A platform made of two tables hinges in the middle, and each table's vertical hinge plate hangs well below its frame. This part braces the plate's lower end against the frame's middle rail; four are needed a year. Measure from the corner where the plate's back meets the underside of the tray below the rail: M8 screws come down through the rail at 95, 125 and 155 mm from the plate and reach 17 mm past the tray, and M8 screws come through the plate at 70 and 185 mm down and reach 19 mm past it. The plate ends 225 mm down, and an electrical box starts 179 mm from it. The hinge pulls the plate's lower end away with a moment of up to 1.1 kN m. The air is dry.

The moment tries to peel the brace off the rail, starting at the far end, so the top edge should be as long as the room allows. I make it 175 mm, which leaves 4 mm to the box, and 220 mm deep.

If the brace takes the whole moment, the last rail screw carries 1.1 kN m x 155 / (95² + 125² + 155²) = 3.5 kN.

It is laser-cut from 20 mm 6061-T6, then drilled and tapped from its edges. The thickness leaves 6 mm of metal on each side of an M8 thread. The threads are 21 mm deep, more than the screws reach.

A triangular window with 10 mm corner radii saves weight and leaves webs about 35 mm wide. The tapping drills run about 27 mm deep, so they stop 8 mm short of the window. The piece is tumbled and anodised.

CAD program (CadQuery, mm):

```python
"""Gusset."""

import math
import cadquery as cq

COARSE = {3: 0.5, 4: 0.7, 5: 0.8, 6: 1, 8: 1.25, 10: 1.5, 12: 1.75, 14: 2}
CORE = {3: 2.5, 4: 3.3, 5: 4.2, 6: 5, 8: 6.8, 10: 8.5, 12: 10.2, 14: 12}
DRILL_POINT = 118
GUSSET_L, GUSSET_H, GUSSET_T, GUSSET_WEB = 175, 220, 20, 35
GUSSET_BOLTS, GUSSET_BACK = (95, 125, 155), (70, 185)


def tap(d, depth):
    """A blind tapped hole with the drill's point, from the origin along +X."""
    core = CORE[d] / 2
    drilled = depth + 3 * COARSE[d]
    point = drilled + core / math.tan(math.radians(DRILL_POINT / 2))
    return (
        cq.Workplane("XY")
        .polyline([(0, 0), (0, d / 2), (depth, d / 2), (depth, core), (drilled, core), (point, 0)])
        .close()
        .revolve(360, (0, 0, 0), (1, 0, 0))
    )


def gusset_blank():
    window = (
        cq.Workplane("XY")
        .polyline([(GUSSET_WEB, -GUSSET_WEB), (GUSSET_WEB, 60 - GUSSET_H), (GUSSET_L - 45, -GUSSET_WEB)])
        .close()
        .extrude(GUSSET_T)
        .edges("|Z")
        .fillet(10)
    )
    return (
        cq.Workplane("XY")
        .polyline([(0, 0), (0, -GUSSET_H), (GUSSET_WEB, -GUSSET_H), (GUSSET_L, -GUSSET_WEB), (GUSSET_L, 0)])
        .close()
        .extrude(GUSSET_T)
        .cut(window)
    )


piece = gusset_blank()
back_bore = tap(8, 21)
bolt_bore = back_bore.rotate((0, 0, 0), (0, 0, 1), -90)

for x in GUSSET_BOLTS:
    piece = piece.cut(bolt_bore.translate((x, 0, GUSSET_T / 2)))
for drop in GUSSET_BACK:
    piece = piece.cut(back_bore.translate((0, -drop, GUSSET_T / 2)))

result = piece
```
